Pipes and a cable enter a crewed sphere through two removable closures at its rear. Design the closure; two are needed in the year.

- Sea outside at 5.03 MPa above the cabin, which stays at 0.1 MPa.
- It sits on a welded ring: flat face 290 mm across, bore 180 mm with a 3 mm lead-in at 30°, and six M10 threads on a 234 mm circle. The bore gets a thin nickel layer and shrinks slightly at depth.
- Seal: O-ring of 5.33 mm cord in that bore.
- Central cable connector: 16 mm shank 75 mm long, two M6 screws 36 mm apart on the sea side.
- Four G1/4 fittings on the cabin side, studs 12 mm long. Handles sweep a 33 mm radius, gauges 32 mm; all must turn freely. Two opposite lines also take G1/4 fittings on the sea side, and one of these carries oxygen at 20 MPa. The other two lines open straight to the sea.
- Six M10 screws hold a guard on the sea side.

The sea pushes the plate onto its ring with 5.03 × π × 90² = 128 kN, so the six screws only hold it at the surface. It is turned from 316, which can stay bare if it is rinsed after each dive, then drilled and tapped. Oil or chips left in the oxygen line could start a fire, so the plate is deburred and cleaned for oxygen before its fittings go in.

The flange is 270 × 25 mm. A 35 mm spigot carries the O-ring groove, 5.8 mm wide, which squeezes the cord by 15 %. At 179.75 mm the spigot leaves 0.25 mm for nickel and shrinkage.

Flange and spigot make 60 mm. Two facing ports, drilled 18 mm deep each, still leave 24 mm between them, joined by a 6 mm way. The ports lie on a 55 mm radius, 78 mm apart. A handle and a gauge need 65 mm, so each fitting works at whatever angle it tightens.

The guard's threads lie midway between the screw holes, on the same circle.

The part in build123d (millimetres):

```python
"""Penetrator plate."""

import math
from build123d import *

GLAND_DEPTH = 4.55
GLAND_W = 5.8
PEN_BORE = 180
PEN_PLATE_D = 270
PEN_PLATE_T = 25
PEN_SPIGOT = 35
PEN_BOLT_R = 117
PEN_SCREWS = 6
PEN_PORT_R = 55  # the ports lie 78 apart; a handle sweeps 33 and a gauge 32, so each fitting screws in and works at whatever angle it stops
CONNECTOR_D = 16
CONNECTOR_PITCH = 36
CONNECTOR_TAP = 12
G14 = 13.157
G14_DRILL = 11.8
G14_DEPTH = 14
PORT_WAY = 6
OXYGEN_PORT, GAUGE_PORT, SEA_PORT, CABIN_PORT = 0, 90, 180, 270  # degrees from +x, the lowest side of the plate as fitted; each has a stop valve on the cabin side, and the first and third are tapped from the sea as well
PITCH = {3: 0.5, 4: 0.7, 5: 0.8, 6: 1, 8: 1.25, 10: 1.5, 12: 1.75, 16: 2, 20: 2.5}
CORE = {3: 2.5, 4: 3.3, 5: 4.2, 6: 5, 8: 6.8, 10: 8.5, 12: 10.2, 16: 14, 20: 17.5}
CLEAR = {3: 3.4, 4: 4.5, 5: 5.5, 6: 6.6, 8: 9, 10: 11, 12: 13.5, 16: 17.5, 20: 22}
UNDER = (Align.CENTER, Align.CENTER, Align.MAX)
CUT = Mode.SUBTRACT
FLIP = Rot(180, 0, 0)


def sin(a):
    return math.sin(math.radians(a))


def cos(a):
    return math.cos(math.radians(a))


def polar(r, a):
    return (r * cos(a), r * sin(a))


def circle_of(r, count, start=0):
    return [polar(r, start + 360 * k / count) for k in range(count)]


def bore(d, depth):
    """A flat-bottomed hole down from each current place."""
    Cylinder(d / 2, depth, align=UNDER, mode=CUT)


def drilled(m, depth):
    """Depth of the tap drill under a blind thread."""
    return depth + 3 * PITCH[m]


def tapped(m, depth):
    """A blind thread down from each current place, with its tap drill."""
    bore(m, depth)
    bore(CORE[m], drilled(m, depth))


def section(points):
    """Half of a round piece's section, from (radius, z) points."""
    with BuildSketch(Plane.XZ, mode=Mode.PRIVATE) as half:
        Polygon(*points, align=None)
    return half.sketch


PEN_PORTS = [polar(PEN_PORT_R, a) for a in (GAUGE_PORT, CABIN_PORT, SEA_PORT, OXYGEN_PORT)]
SEA_TAPS = PEN_PORTS[2:]
CONNECTOR_TAPS = [(0, s * CONNECTOR_PITCH / 2) for s in (-1, 1)]
PILLARS = circle_of(PEN_BOLT_R, PEN_SCREWS, 180 / PEN_SCREWS)
SPIGOT_R = PEN_BORE / 2 - 0.125  # the play leaves room for the bore's nickel, and for the ring to shrink at depth
PEN_GROOVE_Z = -(PEN_SPIGOT + GLAND_W) / 2 - 1

root = PEN_BORE / 2 - GLAND_DEPTH
groove = [(SPIGOT_R, PEN_GROOVE_Z), (root, PEN_GROOVE_Z), (root, PEN_GROOVE_Z + GLAND_W), (SPIGOT_R, PEN_GROOVE_Z + GLAND_W)]
with BuildPart() as plate:
    rim = [(PEN_PLATE_D / 2, 0), (PEN_PLATE_D / 2, PEN_PLATE_T - 2), (PEN_PLATE_D / 2 - 2, PEN_PLATE_T)]
    revolve(section([(0, PEN_PLATE_T), (0, -PEN_SPIGOT), (SPIGOT_R - 1, -PEN_SPIGOT), (SPIGOT_R, 1 - PEN_SPIGOT), *groove, (SPIGOT_R, 0), *rim]), Axis.Z)
    with Locations((0, 0, PEN_PLATE_T)):
        with Locations(*circle_of(PEN_BOLT_R, PEN_SCREWS)):
            bore(CLEAR[10], PEN_PLATE_T)
        with Locations(*PILLARS):
            bore(10, PEN_PLATE_T)
        bore(CONNECTOR_D, PEN_PLATE_T + PEN_SPIGOT)
        with Locations(*CONNECTOR_TAPS):
            tapped(6, CONNECTOR_TAP)
    with Locations(*[Pos(*p, -PEN_SPIGOT) * FLIP for p in PEN_PORTS], *[Pos(*p, PEN_PLATE_T) for p in SEA_TAPS]):
        bore(G14, G14_DEPTH)
        bore(G14_DRILL, G14_DEPTH + 4)
        bore(PORT_WAY, PEN_PLATE_T + PEN_SPIGOT)

result = plate.part
```
